Design the pusher propeller for a 1.4 kg radio-controlled glider that flies at 8 to 15 m/s.

It sits on a 5 mm stud with a left-hand thread, between a drive washer of 14 mm diameter and a nut of 12 mm. The thread starts 4 mm behind the washer's face and the stud ends at 15 mm; the nut needs 7 mm of it. Seen from behind, the shaft turns clockwise, and air must go aft.

The motor gives 0.10 N m lastingly and 0.20 N m for a climb, at about 12,000 rpm. Unloaded, on a freshly charged battery of 12.6 V, it can reach 17,640 rpm. The tail boom's skin passes 107 mm from the shaft's axis, in the plane of the disc, and must never be touched.

It flies outdoors up to 45 °C and meets grass now and then. We build 12,000 aircraft a year, with one each.

The boom limits the diameter. At 203 mm the tips pass about 5 mm from it. A pitch of 102 mm gives 200 rev/s × 0.102 m = 20 m/s, which leaves thrust at 15 m/s. I estimate 0.12 N m at 12,000 rpm, within the climb torque.

Glass-filled nylon is stiff enough for thin blades and tougher in grass than a brittle plastic. At 17,640 rpm a blade of 3.2 g, centred 46 mm out, pulls with 0.0032 × 0.046 × 1847² = 500 N. At the hub its section is about 20 mm², so the stress is 25 MPa. A climb at 12,000 rpm loads it more. The pull then gives 12 MPa, but I estimate 4 N of thrust on each blade, 65 mm out from the hub. That is 260 N mm on a section modulus of about 7 mm³, or 37 MPa at most, as the pull also straightens the blade. Together they make up to 50 MPa, and moist glass-filled nylon bears about 80 MPa at 45 °C, so the blade holds.

The blades are widest at 35 mm radius, 21.5 mm, and thin from about 3 mm at the root to 1.1 mm at the tip. The hub is 13 mm across and 7 mm thick, which leaves 8 mm of stud for the nut. The bore is 5.1 mm.

The mould parts along the blades' edges. It is fed through a web in the hub, which is then drilled out.

The part in CadQuery (millimetres):

```python
"""Propeller. The origin is the middle of the hub: z points aft, and the drive washer's face is at z = -3.5."""

import math
import cadquery as cq

X = cq.Vector(1, 0, 0)
Z = cq.Vector(0, 0, 1)
DRAFT = 1
WING_FOIL = [(0.015, 0.158, -0.13), (0.05, 0.314, -0.221), (0.11, 0.472, -0.279), (0.2, 0.605, -0.295), (0.3, 0.667, -0.281), (0.42, 0.659, -0.238), (0.55, 0.586, -0.188), (0.7, 0.433, -0.129), (0.85, 0.233, -0.064), (1, 0, 0)]
PROP_BORE = 5
HUB_D, HUB = 13, 7
PROP_D = 203
PROP_PITCH = 102
BLADE = [(4, 8.5, 3.8), (12, 11, 3.8), (22, 17, 3.3), (35, 21.5, 2.6), (50, 21, 2.1), (70, 16.5, 1.7), (88, 11, 1.4), (97, 8, 1.3), (PROP_D / 2, 5, 1.2)]  # radius, chord, thickness


def smooth(rows, counts):
    """More rows between the given ones, on curves that never overshoot them; counts: the steps in each gap."""
    steps = [max(abs(v - u) for u, v in zip(a, b)) for a, b in zip(rows, rows[1:])]
    rates = [[(v - u) / h for u, v in zip(a, b)] for a, b, h in zip(rows, rows[1:], steps)]
    slopes = [rates[0], *([2 * p * q / (p + q) if p * q > 0 else 0 for p, q in zip(a, b)] for a, b in zip(rates, rates[1:])), rates[-1]]
    out = []
    for k, h in enumerate(steps):
        count = counts(h)
        for t in (i / count for i in range(count)):
            out.append([(1 + 2 * t) * (1 - t) ** 2 * a + t * (1 - t) ** 2 * h * p + t * t * (3 - 2 * t) * b + t * t * (t - 1) * h * q for a, b, p, q in zip(rows[k], rows[k + 1], slopes[k], slopes[k + 1])])
    return [*out, list(rows[-1])]


def foil_wire(points, foil):
    shares = [f**0.6 for f, *_ in foil]
    skin = cq.Edge.makeSpline(points, parameters=[-s for s in shares[::-1]] + [0] + shares)
    return cq.Wire.assembleEdges([skin, cq.Edge.makeLine(points[-1], points[0])])


def blade_chord(radius, chord):
    """Leading and trailing edge at a radius. The blade lies along x and pushes air toward +z."""
    pitch = min(math.atan(PROP_PITCH / (2 * math.pi * radius)), math.radians(36))
    along, middle = cq.Vector(0, math.cos(pitch), math.sin(pitch)) * chord, X * radius
    return middle - along * 0.45, middle + along * 0.55


def blade_sections():
    sections = []
    for radius, chord, thick in smooth(BLADE, lambda step: 2):
        nose, tail = blade_chord(radius, chord)
        skin = lambda f, share, up: nose + (tail - nose) * f - Z * (share * (thick - 0.7) + up * 0.45 * f**0.3)
        sections.append(foil_wire([*(skin(f, upper, 1) for f, upper, _ in WING_FOIL[::-1]), nose, *(skin(f, lower, -1) for f, _, lower in WING_FOIL)], WING_FOIL))
    return sections


blade = cq.Workplane(obj=cq.Solid.makeLoft(blade_sections()))
propeller = (
    cq.Workplane("XY")
    .circle(HUB_D / 2)
    .extrude(HUB / 2, both=True, taper=DRAFT)
    .union(blade)
    .union(blade.rotate((0, 0, 0), (0, 0, 1), 180))
    .cut(cq.Workplane("XY").cylinder(HUB, PROP_BORE / 2 + 0.05))
)

result = propeller
```
